- Job: tub of the dry housing in an underwater cleaning robot; 2 m deep, chlorinated, 5 to 40 °C. 30,000 a year.
- Datum: x from the roller axis, y from mid-plane, z from floor (mm).
- Cover: flat, at z 74, over a 2.5 mm O-ring; 21 screws outside it.
- Underside: follows a plane rising 20° rearward from z -10 at x 0; an intake, square to that plane, passes in front, its rear face at x 54 at the foot.
- Magnet discs, 36 across, at x 97, z 50.5: faces at y ±63.4 (dry) and ±66.7 (wet). No shaft may pass.
- Motor brackets: screws at x 78.5 and 115.5, y ±46, z 44; pulled outward by 21 N.
- Gear cases at y ±76.5: screws at (x, z) 62, 31; 64, 60; 138, 58.
- Battery 37 x 70 x 37; board at z 59, screws at x 124.5 and 150.5, y ±48.
- Below: water probes (129.5, ±13), charge contacts (150, ±12), lamp (150, -30), start slider at x 109.

The tub has to keep water out for years while magnets pull on each other through its sides. I mould it in ABS with 2.4 mm walls, parted at the flange; two slides form the bosses for the gear cases.

Beside the magnets the wall thins to 1.5 mm over a width of 42 mm. At 0.02 MPa that field sees about 0.31 x 0.02 x 42² / 1.5² = 5 MPa and bows in by about 0.1 mm. The dry disc still has over 0.5 mm.

The O-ring groove is 1.9 mm deep, so the cord is squeezed by 24 %. All cover screws stand outside it in blind bosses, so none can leak inward. Upright ribs back the motor brackets against the magnets' pull.

Probes and contacts pass through a floor 3.6 mm thick, each with a recess for a small O-ring and two ribs that keep its hexagon head from turning. The slider works through a closed wall.

The model, in FreeCAD:

```python
"""Hull. The dry housing's tub; no shaft passes through it."""

import math
import FreeCAD as App
import Part
from FreeCAD import Vector

UP, DOWN = Vector(0, 0, 1), Vector(0, 0, -1)
SIDES = (-1, 1)
WALL = 2.2
DRAFT = 0.7
PILOT = 2.3
BOSS = 6.4
BIG_PILOT = 2.8
BIG_BOSS = 7.4


def leaning(origin, angle):
    """A plane whose x rises to the rear by that angle."""
    return App.Placement(Vector(*origin), App.Rotation(Vector(0, 1, 0), -angle))


def pad(x0, x1, y0, y1, r=0):
    return [(x0, y0, r), (x1, y0, r), (x1, y1, r), (x0, y1, r)]


def both(half):
    """An outline from its half on the +y side."""
    return [*half, *((p[0], -p[1], *p[2:]) for p in reversed(half) if p[1])]


WHEEL_R = 50.5
AXLE = (127, WHEEL_R)
BELLY = leaning((0, 0, -10), 20)
MODULE = 1.25
RING_TEETH = 64
PINION_TEETH = 16
MOTOR = (AXLE[0] - MODULE * (RING_TEETH - PINION_TEETH) / 2, AXLE[1])
CASE_Y = 76.5
CASE_SCREWS = [(62, 31), (64, 60), (138, 58)]
HULL_X = (44, 161)
HULL_Y = 66
HULL_WALL = 2.4
FLANGE_Z = (70, 74)
FLANGE_W = 10.5
HULL = both([(HULL_X[0], HULL_Y, 10), (HULL_X[1], HULL_Y, 19.5)])
HULL_NOSE, SCREW_LINE, SEAL_LINE, SEAL_CORD = 58.6, 6.6, 1.2, 2.5
DECK_FRONT, DECK_SIDE, DECK_REAR = HULL_X[0] - SCREW_LINE + 1, HULL_Y + SCREW_LINE, HULL_X[1] + SCREW_LINE
DECK_SCREWS = both([(DECK_FRONT, 15), (DECK_FRONT, 44), (42.3, 67.7), (81, DECK_SIDE), (113, DECK_SIDE), (146, 72.2), (164.5, 58.8), (DECK_REAR, 30), (DECK_REAR, 0)])
CHASSIS_SCREWS = both([(52, DECK_SIDE), (129.5, DECK_SIDE)])
MOTOR_FACE = 54.4
BRACKET_EAR = (18.5, 46)
BRACKET_SEAT = 44
DISC_R = 18
MAGNET_D = 10
MAGNET_H = 5
MAGNET_WALL = 1.5
PACK = (37.2, 70, 37.2)
BOARD_Z = 59
BOARD_SCREWS = both([(124.5, 48), (150.5, 48)])
PROBES, PROBE_Z, CONTACTS, PORT_Z, STUD_FLOOR = both([(129.5, 13)]), 35, both([(150, 12)]), 46, 3.6
STUD_HEAD = (9, 1.8)
PORT_SKIN = 1.2
LAMP = (150, -30, 42.5)
SLIDER_X, SLIDER_Z, SLIDER_HALF, SLIDER_L, SLIDER_TRAVEL, SLIDER_SCREW = 109, (26, 32), 26, 20, 10, 32.5


def slope(angle):
    return math.tan(math.radians(angle))


def outline(points, grow=0.0, z=0.0):
    """A closed wire through (x, y) or (x, y, corner radius), grown all round."""
    at = [Vector(p[0], p[1], z) for p in points]
    hand = math.copysign(1, sum(a.x * b.y - b.x * a.y for a, b in zip(at, at[1:] + at[:1])))
    corners = []
    for k, point in enumerate(points):
        a = (at[k] - at[k - 1]).normalize()
        b = (at[(k + 1) % len(at)] - at[k]).normalize()
        turn = math.atan2(a.cross(b).z, a.dot(b))
        out = Vector(a.y + b.y, -a.x - b.x, 0).normalize() * hand
        tip, half, convex = at[k] + out * (grow / math.cos(turn / 2)), math.tan(abs(turn) / 2), math.copysign(1, turn * hand)
        r = point[2] if len(point) > 2 else 0
        r = max(r + grow * convex, 0.3) if r else 0
        corners.append((tip - a * (r * half), tip - out * (convex * r * (1 / math.cos(turn / 2) - 1)), tip + b * (r * half), r))
    edges = []
    for (start, middle, end, r), following in zip(corners, corners[1:] + corners[:1]):
        if r:
            edges.append(Part.Arc(start, middle, end).toShape())
        edges.append(Part.LineSegment(end, following[0]).toShape())
    return Part.Wire(edges)


def slab(points, z0, z1, draft=DRAFT, grow=0.0, on=App.Placement()):
    """That outline drawn from z0 to z1; it narrows on the way by the draft."""
    if draft:
        solid = Part.makeLoft([outline(points, grow, z0), outline(points, grow - abs(z1 - z0) * slope(draft), z1)], True, True)
    else:
        solid = Part.Face(outline(points, grow, z0)).extrude(Vector(0, 0, z1 - z0))
    solid.Placement = on
    return solid


def peg(at, d, length, way=UP, draft=DRAFT):
    """A boss, or the core pin of a hole: d across at its root."""
    if draft:
        return Part.makeCone(d / 2, d / 2 - length * slope(draft), length, Vector(*at), way)
    return Part.makeCylinder(d / 2, length, Vector(*at), way)


def pilot(at, length, way=DOWN, d=PILOT):
    """The tapered hole for a thread-forming screw."""
    return peg(at, d + 0.1, length, way, 0.55)


def hole(at, length, way, d):
    return peg(at, d, length, way, 0)


def above(plane, z=0.0):
    return slab(pad(-400, 400, -400, 400), z, z + 400, 0, on=plane)


def pair(shape):
    return [shape, shape.mirror(Vector(0, 0, 0), Vector(0, 1, 0))]


BELLY_SIDE = BELLY * App.Placement(Vector(0, 0, 0), App.Rotation(Vector(1, 0, 0), 90))
SLIDER_WAY = [(SLIDER_X + x, y) for x, y in [(-7, -SLIDER_HALF), (7, -SLIDER_HALF), (7, SLIDER_L + SLIDER_TRAVEL - SLIDER_HALF), (3, SLIDER_L + SLIDER_TRAVEL - SLIDER_HALF), (3, SLIDER_HALF), (-3, SLIDER_HALF), (-3, SLIDER_L + SLIDER_TRAVEL - SLIDER_HALF), (-7, SLIDER_L + SLIDER_TRAVEL - SLIDER_HALF)]]
PORT = pad(CONTACTS[0][0] - 6.5, CONTACTS[0][0] + 6.5, -19, 19, 6)
STUDS = [*((*at, PROBE_Z) for at in PROBES), *((*at, PORT_Z) for at in CONTACTS)]
FLANGE_BOSSES = [(DECK_SCREWS, 6), (CHASSIS_SCREWS, 8)]
BRACKET_SCREWS = [(MOTOR[0] + a * BRACKET_EAR[0], s * BRACKET_EAR[1]) for s in SIDES for a in SIDES]


def belly(grow=0.0):
    return slab([(HULL_NOSE, 0, 8), (220, 0), (220, 140), (HULL_NOSE, 140)], -90, 90, 0, grow, BELLY_SIDE)


def hull_body(grow=0.0):
    return slab(HULL, FLANGE_Z[1], 0, 0.6, grow).common(belly(grow)).Solids[0]


def ring(at, d):
    return pad(at[0] - d / 2, at[0] + d / 2, at[1] - d / 2, at[1] + d / 2, 0.47 * d)


def through_belly(points, z0, z1, grow=0.0):
    """A boss on both sides of the belly, each side drafted for its half of the mould."""
    inside = above(BELLY, HULL_WALL / 2)
    return slab(points, z0, z1, 0.6, grow).common(inside).Solids + slab(points, z1, z0, 0.6, grow).cut(inside).Solids


top = FLANGE_Z[1]
flange = Part.makeLoft([outline(HULL, FLANGE_W, top), outline(HULL, FLANGE_W - 0.05, FLANGE_Z[0] + 0.3), outline(HULL, -1, FLANGE_Z[0])], True, True)
hull = hull_body().fuse(flange)
hull = hull.fuse([peg((*at, FLANGE_Z[0] + 1), BOSS, length, DOWN) for points, length in FLANGE_BOSSES for at in points])
hull = hull.fuse([peg((x, s * CASE_Y, z), BIG_BOSS, 11.5, Vector(0, -s, 0), -DRAFT) for x, z in CASE_SCREWS for s in SIDES])
hull = hull.cut(hull_body(-HULL_WALL))
hull = hull.cut(slab(HULL, top, 0, 0.6, -MAGNET_WALL).common(belly(-HULL_WALL)).common(slab(pad(MOTOR[0] - DISC_R - 3, MOTOR[0] + DISC_R + 3, -70, 70), top, 0)).Solids[0])

inside = [peg((*at, BRACKET_SEAT), BOSS - 0.2, 30, DOWN, -0.55) for at in BRACKET_SCREWS]
inside += [peg((*at, BOARD_Z), BOSS - 0.2, 28, DOWN, -0.55) for at in BOARD_SCREWS]
inside += pair(slab(pad(40, 72, PACK[1] / 2 + 0.6, PACK[1] / 2 + 1.8), 38, 5, -0.55))  # the pack's cradle
inside.append(slab(pad(89.8, 91.2, -25, 25), 33, 15, -0.55))
inside += [rib for s in SIDES for rib in pair(slab(pad(MOTOR[0] + s * 22.4 - 0.7, MOTOR[0] + s * 22.4 + 0.7, MOTOR_FACE + 2.5, 70), BRACKET_SEAT + 4, 15, -0.55))]  # hold the brackets against the magnets' pull
core = hull_body(-HULL_WALL / 2)
hull = hull.fuse([solid for shape in inside for solid in shape.common(core).Solids])

hull = hull.fuse(through_belly(SLIDER_WAY, SLIDER_Z[0], SLIDER_Z[1] + WALL, WALL) + through_belly(PORT, PORT_Z - 5, PORT_Z + STUD_FLOOR + 1, 1.9) + through_belly(ring(LAMP, 10.5), LAMP[2], LAMP[2] + 6))
for s in SIDES:
    hull = hull.fuse(through_belly(ring((SLIDER_X, s * SLIDER_SCREW), BOSS), SLIDER_Z[0], SLIDER_Z[0] + 10) + through_belly(ring(PROBES[s > 0], 15), PROBE_Z, PROBE_Z + 6.5))
hull = hull.cut([slab(SLIDER_WAY, *SLIDER_Z, 0.55, 0.06), slab(PORT, PORT_Z - 6, PORT_Z), slab(PORT, PORT_Z + STUD_FLOOR, BOARD_Z - 3, -DRAFT)])
hull = hull.cut([peg((*at, PROBE_Z + STUD_FLOOR), 10.6, 6, UP, -DRAFT) for at in PROBES])
hull = hull.cut([*(peg(at, 6.8, 1.15, UP, 0) for at in STUDS), *(hole(at, 5, UP, 3.2) for at in STUDS), hole(LAMP, 7, UP, 6.1)])
hull = hull.fuse([slab(pad(x - 2.8, x + 2.8, y + s * (STUD_HEAD[0] / 2 + 0.15), y + s * (STUD_HEAD[0] / 2 + 1.35)), z + 0.5, z - 1.3) for x, y, z in STUDS for s in SIDES])  # keep the studs from turning
hull = hull.fuse(slab(pad(CONTACTS[0][0] + 3.5, CONTACTS[0][0] + 7, 2, 4), PORT_Z + 0.5, PORT_Z - 5))  # key: the charger's plug, held by its magnet, fits one way only
hull = hull.cut(peg((CONTACTS[0][0], 0, PORT_Z + PORT_SKIN), MAGNET_D + 0.1, MAGNET_H, UP, -DRAFT))
hull = hull.cut([pilot((*at, top), length + 1.8) for points, length in FLANGE_BOSSES for at in points])
hull = hull.cut([pilot((x, s * CASE_Y, z), 9.5, Vector(0, -s, 0), BIG_PILOT) for x, z in CASE_SCREWS for s in SIDES])
hull = hull.cut([pilot((x, y, z), z - (x + 4) * slope(20) + 7.5) for points, z in ((BRACKET_SCREWS, BRACKET_SEAT), (BOARD_SCREWS, BOARD_Z)) for x, y in points])
hull = hull.cut([pilot((SLIDER_X, s * SLIDER_SCREW, SLIDER_Z[0]), 8.2, UP) for s in SIDES])
hull = hull.cut(slab(HULL, top, top - 0.76 * SEAL_CORD, 0, SEAL_LINE + 1.6).cut(slab(HULL, top, 60, 0, SEAL_LINE - 1.6)))

result = hull.removeSplitter()
Part.show(result)
```
